We need a gearwheel for the middle stage of a valve actuator. It drives a pinion shaft and is fixed to it; the shaft offers a hexagon 9.94 mm across flats above a shoulder 18.2 mm across. Take that shoulder as height zero.

The driving pinion has 12 teeth, module 0.8, 20° pressure angle, profile shift +0.3. It runs 23.2 mm away and reaches from -0.5 to 9.8 mm. Space is tight: a gear below turns with its top at -0.6 mm, and a wheel above turns with its underside at 9.8 mm. Both overlap this wheel.

The wheel passes on 12 Nm when the actuator gives its full torque, in both directions. It turns less than one full turn per stroke, in grease, for the life of the drive. One per actuator; 4,000 a year.

With module 0.8 and 23.2 mm between axes the pair has 58 teeth, so this wheel gets 46. A shift of -0.3 offsets the pinion's +0.3 and keeps the standard distance.

12 Nm on an 18.4 mm radius is 652 N at the teeth. I use the height there is: 9 mm, which leaves 0.8 mm to the wheel above. The tooth root then sees roughly 250 MPa, and the surface must last in a small module, so the steel is 16MnCr5, case-hardened.

The wheel is a plain disc 37.9 mm across, with no hub, because there is no height for one. It is made apart from its shaft so that the hob can run clear through the shaft's own pinion, whose teeth end at the shoulder. A broached 10 mm hexagon carries the torque, and the 0.06 mm of room round the shaft's flats is for retaining compound.

The part in CadQuery (millimetres):

```python
"""Slow wheel."""

import cadquery as cq
from math import acos, cos, degrees, pi, radians, sin, tan

SLOW_WHEEL = (0.8, 46, -0.3, 34.7, 43.7)
BACKLASH = 0.06
SLOW_AF = 10


def polar(r, angle, at=(0, 0)):
    return at[0] + r * cos(radians(angle)), at[1] + r * sin(radians(angle))


def slope(angle):
    return tan(radians(angle))


def tip_d(gear):
    return gear[0] * (gear[1] + 2 + 2 * gear[2])


def teeth(gear):
    """The gaps between 20 degree involute teeth, to cut from a blank that stands on z = 0; a tooth lies on +x."""
    m, n, shift, z0, z1 = gear
    base, root, tip = m * n / 2 * cos(radians(20)), tip_d(gear) / 2 - 2.25 * m, tip_d(gear) / 2
    involute = lambda r: tan(a := acos(min(base / r, 1))) - a
    half = lambda r: degrees((pi / 2 + 2 * shift * slope(20) - BACKLASH / m) / n + involute(m * n / 2) - involute(r))
    form = max(base, root + 0.4 * m)
    radii = (root + 0.2 * m, form, (form + tip) / 2, tip + 0.1)
    upper, lower = [[polar(r, side * (180 / n - half(r))) for r in radii] for side in (1, -1)]
    gap = (
        cq.Workplane("XY")
        .moveTo(*upper[0])
        .lineTo(*upper[1])
        .threePointArc(upper[2], upper[3])
        .lineTo(tip + m, 0)
        .lineTo(*lower[3])
        .threePointArc(lower[2], lower[1])
        .lineTo(*lower[0])
        .threePointArc((root, 0), upper[0])
        .close()
        .extrude(z1 - z0)
        .val()
    )
    return cq.Workplane("XY").polarArray(0, 180 / n, 360, n).eachpoint(lambda loc: gap.moved(loc))


gear = SLOW_WHEEL
af = SLOW_AF
width = gear[4] - gear[3]

socket = cq.Workplane("XY").polygon(6, af / cos(radians(30))).extrude(width)

result = (
    cq.Workplane("XY")
    .circle(tip_d(gear) / 2)
    .extrude(width)
    .cut(teeth(gear))
    .cut(socket)
)
```
